The feedback stator of a servo motor must sit true to the shaft, turn by hand while its timing is set, and then be locked; 5,000 holders for it are needed a year. From the seat face on the motor's rear shield, there is a 44 mm register 2.5 mm deep ahead, and three clamps on a 33 mm radius press 3 mm behind the face, with lips reaching in to 27.5 mm radius and shanks to 29.2 mm. The stator pack, 50.85 mm across, starts 8 mm behind the face; its winding projects 3.5 mm forward from there, out to 18.9 mm radius, and three M3 screws at 22.5 mm radius, at 30°, 150° and 270°, come through the pack and end 4.4 mm ahead of its front face. A spot on the shield at 210° marks the starting angle.

Turning for timing calls for round fits, so the holder is a ring turned from 6061-T6 tube. A 43.97 mm pilot, 2 mm high, runs in the register with 0.03 mm of play.

The clamps press on a rim 58 mm across and 3 mm thick, which turns freely under them until they are tightened. Behind the rim the body drops to 54 mm and clears the lips by 0.5 mm.

At the back, a 51 mm recess 3 mm deep centres the pack, which rests on a shoulder 8 mm from the seat. The 39 mm bore leaves 0.6 mm round the winding. Three M3 holes, threaded 5.5 mm and drilled 6.5 mm, take the screws and stay blind.

A 3 mm half-round notch in the rim at 210° is set against the shield's spot, so adjustment starts near the right angle.

The model, in CadQuery:

```python
"""Tacho carrier."""

import math
import cadquery as cq

PITCH = {2.5: 0.45, 3: 0.5, 4: 0.7, 5: 0.8}
DRILL_POINT = 140
REGISTER_PLAY = 0.03
LEAD_IN, EDGE_BREAK = 0.5, 0.3
CARRIER_PILOT_D, CARRIER_PILOT, CARRIER_BORE, CARRIER_D, CARRIER_SEAT, CARRIER_RIM = 44, 2, 39, 54, 8, 3
TACHO_D = 51
MARK_ANGLE = 210
CARRIER_NOTCH_D = 3
TACHO_SCREW_R, CARRIER_THREAD, CARRIER_DRILLED = 22.5, 5.5, 6.5
SYNCHRO_D = 58
SYNCHRO_THICK = 3
CLAMP_ANGLES = (30, 150, 270)


def polar(r, angle):
    return r * math.cos(math.radians(angle)), r * math.sin(math.radians(angle))


def section(points):
    """A round piece, from its half section revolved about z."""
    return cq.Workplane("XZ").polyline(points).close().revolve(360, (0, 0, 0), (0, 1, 0))


def tapped_hole(thread, thread_depth, depth):
    """A drilled hole along +z with the drill's point, and its thread."""
    d = thread - PITCH[thread]
    point = d / 2 / math.tan(math.radians(DRILL_POINT / 2))
    return section([(0, 0), (thread / 2, 0), (thread / 2, thread_depth), (d / 2, thread_depth),
                    (d / 2, depth), (0, depth + point)])


TACHO_SCREWS = [polar(TACHO_SCREW_R, angle) for angle in CLAMP_ANGLES]
CARRIER_NOTCH = polar(SYNCHRO_D / 2, MARK_ANGLE)
CARRIER_END = -CARRIER_SEAT - CARRIER_RIM
CARRIER_FRONT = [((CARRIER_PILOT_D - REGISTER_PLAY) / 2 - LEAD_IN, CARRIER_PILOT), ((CARRIER_PILOT_D - REGISTER_PLAY) / 2, CARRIER_PILOT - LEAD_IN),
                 ((CARRIER_PILOT_D - REGISTER_PLAY) / 2, 0)]
CARRIER_OUTSIDE = [(SYNCHRO_D / 2, 0), (SYNCHRO_D / 2, -SYNCHRO_THICK), (CARRIER_D / 2, -SYNCHRO_THICK),
                   (CARRIER_D / 2, CARRIER_END + EDGE_BREAK), (CARRIER_D / 2 - EDGE_BREAK, CARRIER_END)]
CARRIER_INSIDE = [(TACHO_D / 2 + EDGE_BREAK, CARRIER_END), (TACHO_D / 2, CARRIER_END + EDGE_BREAK), (TACHO_D / 2, -CARRIER_SEAT),
                  (CARRIER_BORE / 2, -CARRIER_SEAT), (CARRIER_BORE / 2, CARRIER_PILOT)]

carrier = section([*CARRIER_FRONT, *CARRIER_OUTSIDE, *CARRIER_INSIDE])

screw_hole = tapped_hole(3, CARRIER_THREAD, CARRIER_DRILLED)
for x, y in TACHO_SCREWS:
    carrier = carrier.cut(screw_hole.translate((x, y, -CARRIER_SEAT)))

notch = cq.Workplane("XY").center(*CARRIER_NOTCH).circle(CARRIER_NOTCH_D / 2).extrude(-SYNCHRO_THICK)
carrier = carrier.cut(notch)

result = carrier
```
